A vacuum valve needs a cover that clamps its sealing plate into the body and houses the drive nut. All of it is on the air side. Heights are from the plate's top face.

- Body flange: 99.5 mm across, top face at 1.5 mm, with an 81.5 mm recess around the plate and six equally spaced M5 threads on an 89 mm circle. The clamping force must go to the plate alone.
- Drive nut: 59 mm across up to 7 mm; four screw heads within 56 mm across up to 11 mm; a 21 mm neck up to 13 mm.
- A steel collar, 25 mm across, has to be held round the spindle on top. Its knurled spigot is 22.04 mm across and 4 mm long.
- The handwheel's hub comes down to 26 mm.
- Air must pass freely between the nut's space and the outside, because a bellows breathes there.
- Overtightening the valve pushes the plate up with 5 kN.
- The body is baked at 150 °C.
- Mass: 0.4 kg at most. Quantity: 400 a year.

Mass decides the material. The cover weighs about 0.25 kg in 6061-T6 and would weigh 0.73 kg in steel, against 0.4 kg allowed. It is turned from bar, then drilled, milled and anodised, with the collar's bore masked to keep its press fit.

An 81.4 mm spigot, 2 mm high, enters the body's recess and presses on the plate. The cover's flange stays 0.5 mm off the body, so all the screw force reaches the plate. Tightened to 3 N m, each M5 gives 3 / (0.2 x 0.005) = 3 kN, or 18 kN in all against 5 kN. Under each head that is 3000 / 33 = 91 MPa, which the alloy bears.

The 60 mm pocket clears the nut by 0.5 mm a side and its screw heads by 0.5 mm above. The 6 mm roof has a 22 mm bore, where the collar's spigot ends 0.5 mm above the nut's neck.

A 4 mm wide groove runs from the pocket through the spigot and along the underside to the rim, between two screws. The bellows breathes through it.

The part in build123d (millimetres):

```python
"""Bonnet; z = 0 is the underside of its flange, 2 mm above the plate's top face."""

from build123d import *

EDGE = 0.5
SLIP = 0.1  # play of spigots and sockets
BONNET_D = 99.5
GLAND_D = 81.5
BONNET_T = 15.5
SCREWS = 6
SCREW_CIRCLE = 89
SCREW_HEAD_H = 5
COUNTERBORE_D = 9
SCREW_HOLE_D = 5.5
BONNET_SPIGOT, BONNET_BORE = 2, 22
POCKET_D, POCKET_DEPTH = 60, 11.5  # clears the nut and its screws
VENT_W, VENT_DEPTH = 4, 1  # the bellows breathes through it


def section(*corners):
    """Half section in the XZ plane through (r, z), or (r, z, fillet or chamfer, size) where the corner is broken."""
    with BuildSketch(Plane.XZ) as half:
        Polygon(*[corner[:2] for corner in corners], align=None)
        for r, z, finish, size in (corner for corner in corners if len(corner) == 4):
            finish(half.vertices().sort_by_distance((r, z))[0], size)
    return half.sketch


spigot, roof = (GLAND_D - SLIP) / 2, POCKET_DEPTH - BONNET_SPIGOT
with BuildPart() as bonnet:
    revolve(section((BONNET_BORE / 2, roof, chamfer, EDGE), (POCKET_D / 2, roof), (POCKET_D / 2, -BONNET_SPIGOT, chamfer, EDGE), (spigot, -BONNET_SPIGOT), (spigot, 0),
                    (BONNET_D / 2, 0), (BONNET_D / 2, BONNET_T, fillet, EDGE), (BONNET_BORE / 2, BONNET_T, chamfer, EDGE)))
    with Locations((0, 0, BONNET_T)), PolarLocations(SCREW_CIRCLE / 2, SCREWS):
        CounterBoreHole(SCREW_HOLE_D / 2, COUNTERBORE_D / 2, SCREW_HEAD_H)
    with BuildSketch(Plane.XY.offset(-BONNET_SPIGOT)):
        Rectangle(VENT_W, BONNET_D, align=(Align.CENTER, Align.MIN))
    extrude(amount=BONNET_SPIGOT + VENT_DEPTH, mode=Mode.SUBTRACT)

result = bonnet.part
```
